To reach a robot's battery and boards, staff draw off a curved sheet cover, and it needs something to pull it by: either pinched between finger and thumb, or by a strap up to 5 mm thick hooked in from below, with 50 N straight outward. The cover is 1.21 mm aluminium with an outside radius of 315 mm about an upright axis, and has two 3.4 mm holes, one 9 mm above the other, reached from behind, for tapping screws 2.9 × 9.5 mm. It may stand out 25 mm at most and must have no sharp edges at shin height; five a year.

A downward-opening hook does both jobs. The body is 20 mm wide for the pinch and stands 17 mm out. Behind its lip is a slot 6 mm wide and 25 deep for the strap. The slot opens downward, the hollow back and the blind holes to the rear, so at five a year I sinter it in PA12 and need no tool.

The lip is 8 mm thick. With 50 N at its very tip the root sees 50 × 25 / (20 × 8² / 6) = 5.9 MPa, little for this nylon. The same pull tips the hook about its upper edge and puts some 80 N on the lower screw. Both screws therefore cut into solid material above the slot, in 2.3 mm pilots 9.5 deep.

The back follows the 315 mm radius, so it sits without rocking. The top slopes back towards the cover and the outer corners are rounded to 2 mm, so a trouser leg slides past. The edges of the two flat sides come out square and must be broken by hand.

The part in FreeCAD (millimetres):

```python
"""Skirt pull. A hook that opens downward; x outward from the skirt."""

import FreeCAD as App
import Part
from FreeCAD import Vector

TAPPING_PILOT = 2.3
SIDE_R = 315
PULL_W = 20
PULL_SCREWS = (31, 40)
X, Y, Z = Vector(1, 0, 0), Vector(0, 1, 0), Vector(0, 0, 1)

outline = [(-1, 2), (3, 2), (3, 25), (9, 25), (9, 0), (17, 0), (17, 32), (7, 55), (-1, 55)]
points = [Vector(x, -PULL_W / 2, z) for x, z in outline]
pull = Part.Face(Part.makePolygon(points + points[:1])).extrude(Y * PULL_W)
corners = [e for e in pull.Edges if e.BoundBox.YLength > PULL_W / 2 and e.CenterOfMass.x > 2]
pull = pull.makeFillet(2, corners)

# The skirt's round side, with its seam turned away from the pull
skirt = Part.makeCylinder(SIDE_R, 120, Vector(-SIDE_R, 0, -60))
skirt.rotate(Vector(-SIDE_R, 0, 0), Z, 180)
pull = pull.cut(skirt)

# Screw holes, 9.5 deep from x = 0 and open through the curved back
for z in PULL_SCREWS:
    pull = pull.cut(Part.makeCylinder(TAPPING_PILOT / 2, 9.5 + 1, Vector(-1, 0, z), X))

result = pull
Part.show(result)
```
